Design the small gear on the motor that raises a mower's cutting deck; one per machine, 30,000 a year. It drives a 44-tooth acetal gear, module 1, 20° pressure angle, 6 mm wide, on an axis 35 mm away. The motor shaft points down, 6 mm in diameter with a flat 2.5 mm from its axis. Measured up from the large gear's lower tooth face, the shaft ends at −3 mm and the flat runs up to 7.5 mm; the motor's boss is at 8.5 mm and the chassis deck at −4 mm. It turns at 150 rpm for some 15 seconds at a time, with 0.15 N m rated and 0.3 N m at most, in a closed space without regular greasing.

The centre distance fixes the tooth count: 2 × 35 − 44 = 26 teeth. At 0.3 N m the tooth force is 0.3 / 0.013 = 23 N. Over 6 mm of width and a form factor of about 0.35, that bends a tooth by 11 MPa, light work for acetal. Acetal also runs with little grease for these short moves, and moulding gives finished teeth. Each tooth is thinned by 0.15 mm, and the backlash that this leaves covers shrinkage and warmth.

The bore is 0.08 mm under the shaft, so the pinion is pressed on, and its flat carries the torque. Below the teeth the bore opens to over 6.2 mm, so only the upper 7 mm grip the shaft.

The hub ends at 7 mm, 1.5 mm under the motor's boss. A collar reaches down to −3 mm, 1 mm above the chassis deck, so the gear cannot work its way off the shaft. A recess in the top leaves a 2.6 mm web and avoids a thick section that would sink.

CAD program (CadQuery, mm):

```python
"""Lift pinion."""

import math
import cadquery as cq

GEAR_MODULE = 1
PINION_TEETH = 26


def tan(degrees):
    return math.tan(math.radians(degrees))


def polar(r, degrees):
    return r * math.cos(math.radians(degrees)), r * math.sin(math.radians(degrees))


def boss(z0, z1, d, draft=1):
    """A round boss or core pin, d across at z0, with draft toward z1."""
    h = abs(z1 - z0)
    direction = cq.Vector(0, 0, math.copysign(1, z1 - z0))
    return cq.Workplane(obj=cq.Solid.makeCone(d / 2, d / 2 - h * tan(draft), h, cq.Vector(0, 0, z0), direction))


def gear_outline(teeth):
    """Involute teeth of 20 degrees with 0.15 backlash; a tooth stands on +x."""
    r = GEAR_MODULE * teeth / 2
    base, root, tip = r * math.cos(math.radians(20)), r - 1.25 * GEAR_MODULE, r + GEAR_MODULE

    def involute(radius):
        a = math.acos(min(base / radius, 1))
        return math.degrees(math.tan(a) - a)

    def half(radius):
        return math.degrees((math.pi * GEAR_MODULE / 2 - 0.15) / 2 / r) + involute(r) - involute(radius)

    outline = cq.Workplane("XY").moveTo(*polar(root, -half(root)))
    for k in range(teeth):
        mid = 360 * k / teeth
        up, down = ([polar(q, mid + s * half(q)) for q in (root, r, tip)] for s in (-1, 1))
        if k > 0:
            outline = outline.lineTo(*up[0])
        outline = (
            outline.threePointArc(up[1], up[2])
            .lineTo(*down[2])
            .threePointArc(down[1], down[0])
        )
    return outline.close()


teeth = PINION_TEETH
bore = 6
flats = (-4, 2.5)
hub = 7
collar = 3

bore_core = (
    cq.Workplane("XY", origin=(0, 0, -collar - 1))
    .circle((bore - 0.08) / 2)
    .extrude(hub + collar + 2)
    .intersect(
        cq.Workplane("XY", origin=(flats[0] + 0.04, -9, -9))
        .box(flats[1] - flats[0] - 0.08, 18, 21, centered=False)
    )
)

gear = (
    gear_outline(teeth)
    .extrude(6)
    .cut(boss(7, 2.6, GEAR_MODULE * teeth - 7.5, 3))
    .union(boss(1, hub, bore + 4.6, 1))
    .union(boss(1, -collar, bore + 3.4, 2))
    .cut(bore_core)
    .cut(boss(0, -collar - 1, bore + 0.2, -2))
)

result = gear
```
